- A laser scanner hangs under a folded steel bracket on a carrier's flank, where racks and door frames can catch it. This part protects its front and stiffens the bracket.
- Datum: where the bracket's underside meets the wall; x outward, z down, in mm.
- The bracket is 3 thick and 96 wide. Its underside runs from x = 0 to an outer lip, whose inner face is at x = 156. The bend between them has a 3 inside radius. The lip hangs down to 66. At the wall the bracket bends up, with a 6 outside radius, into a leg 50 high that two screws hold.
- The scanner's body is 80 square, centred across the bracket, and ends at z = 66. Its turning head below must see freely.
- Its cable leaves to the rear.
- It must keep light knocks from the front off the scanner.
- 300 a year.

Three sides of the scanner can be closed, and the rear must stay open for the cable. The wall and the lip cover two, so this plate covers the front. It fills the whole profile from wall to lip, 156 x 66 mm. That makes it a web: a push down or inward on the lip goes through the plate into the wall, instead of opening the bracket's bend at the wall.

It ends at 66 mm, level with the lip and the scanner's body, so the head looks out underneath. The plate sits flush with the bracket's front edge. At 3 mm thick it leaves 5 mm to the body.

The upper outer corner is cut off by 6 mm, to clear the inside of the bend. The plate is laser cut from S235, tumbled, welded to the bracket and powder coated with it.

The model, in FreeCAD:

```python
"""Scanner guard. Closes the bracket's front, and props it against the wall.

Drawn flat from the brief's datum: x outward, y up (the brief's z is -y), thickness along z.
"""

import FreeCAD as App
import Part
from FreeCAD import Vector

BRACKET_T = 3
SCANNER_GAP = 10
SCANNER_BRACKET = (159, 96, 50)
SCANNER_H = 56
APRON = SCANNER_GAP + SCANNER_H


def outline(*points):
    return Part.Face(Part.makePolygon([Vector(x, y, 0) for x, y in points + points[:1]]))


reach, corner = SCANNER_BRACKET[0] - BRACKET_T, 2 * BRACKET_T
profile = outline((0, 0), (0, -APRON), (reach, -APRON), (reach, -corner), (reach - corner, 0))
guard = profile.extrude(Vector(0, 0, BRACKET_T))

result = guard
Part.show(result)
```
